A battery cell's negative post is too low and too narrow for the customer's busbar. This part makes up the difference. Heights are from the post's top.

- Post: aluminium, 16 mm across, with a boss 9.84 mm across and 2.5 mm high on its axis. The boss holds an M6 thread.
- A metal ring, 22 mm square, surrounds the post, flush with its top.
- Busbar: flat, seated at 5.5 mm, held by one M6 bolt in the boss at 6 Nm.
- Loads: 1,000 N up or down through the busbar, up to 9 mm off the axis.
- Current: 280 A continuous.
- The pack's monitoring needs a place to weld a sense lead, clear of the busbar.
- Room: the lid's cover lies 2.7 mm below the post's top. A serial code begins 40.5 mm inboard of the axis and must stay in view. The cell's end is 25.6 mm outboard.
- It is never taken off in ten years.
- 2,000,000 a year.

The busbar needs a wide seat 5.5 mm up, and the bolt's thread is already in the post. I therefore forge a dished disc in 6101-T6, a strong aluminium that conducts well, and drill a 10 mm bore that centres it on the boss.

The disc is 35 mm across. The busbar lies on its rim, outside a 31 mm dish, so a push 9 mm off the axis still falls inside the rim. At 6 Nm the bolt pulls with about 6 / (0.2 x 0.006) = 5 kN. That presses the disc down onto post and ring. The rim's 176 mm2 then sees 28 MPa. Bending of the dish remains to be tested.

At the bore the dish is 2.5 mm thick, level with the boss, so a laser can weld the joint from above.

A tongue 18 mm wide and 3 mm thick reaches 19.5 mm beyond the disc for the sense lead. It lies 2.5 mm below the busbar's seat and ends 3.5 mm short of the code. The sides have 3 degrees of draft for forging.

The part in OpenSCAD (millimetres):

```openscad
// Terminal lug. Negative terminal; the sense lead is welded to its tongue, clear of the busbar.

$fn = 96;

WELL_D = 12;
WELD_T = 2.5;
LUG_D = 35;
LUG_H = 5.5;
DISH_D = 31;
LUG_BORE = 10;
TONGUE_W = 18;
TONGUE_L = 37;
TONGUE_T = 3;
LUG_R = 4;
FORGE_DRAFT = 3;

eps = 0.01;

// A round boss that narrows upwards by the forging draft.
module drafted_disc(r, h) {
    cylinder(h = h, r1 = r, r2 = r - h * tan(FORGE_DRAFT));
}

module tongue() {
    hull()
        for (x = [-1, 1] * (TONGUE_W / 2 - LUG_R), y = [LUG_R, TONGUE_L - LUG_R])
            translate([x, y, 0])
                drafted_disc(LUG_R, TONGUE_T);
}

// The dish's cone, carried on past the rim at the same slope.
module dish() {
    slope = (DISH_D - WELL_D) / 2 / (LUG_H - WELD_T);
    translate([0, 0, WELD_T])
        cylinder(h = LUG_H - WELD_T + eps, r1 = WELL_D / 2, r2 = DISH_D / 2 + eps * slope);
}

// The dished disc and its tongue before they are drilled.
module forged_lug() {
    difference() {
        union() {
            drafted_disc(LUG_D / 2, LUG_H);
            tongue();
        }
        dish();
    }
}

difference() {
    forged_lug();
    translate([0, 0, -eps])
        cylinder(h = LUG_H + 2 * eps, d = LUG_BORE);
}
```
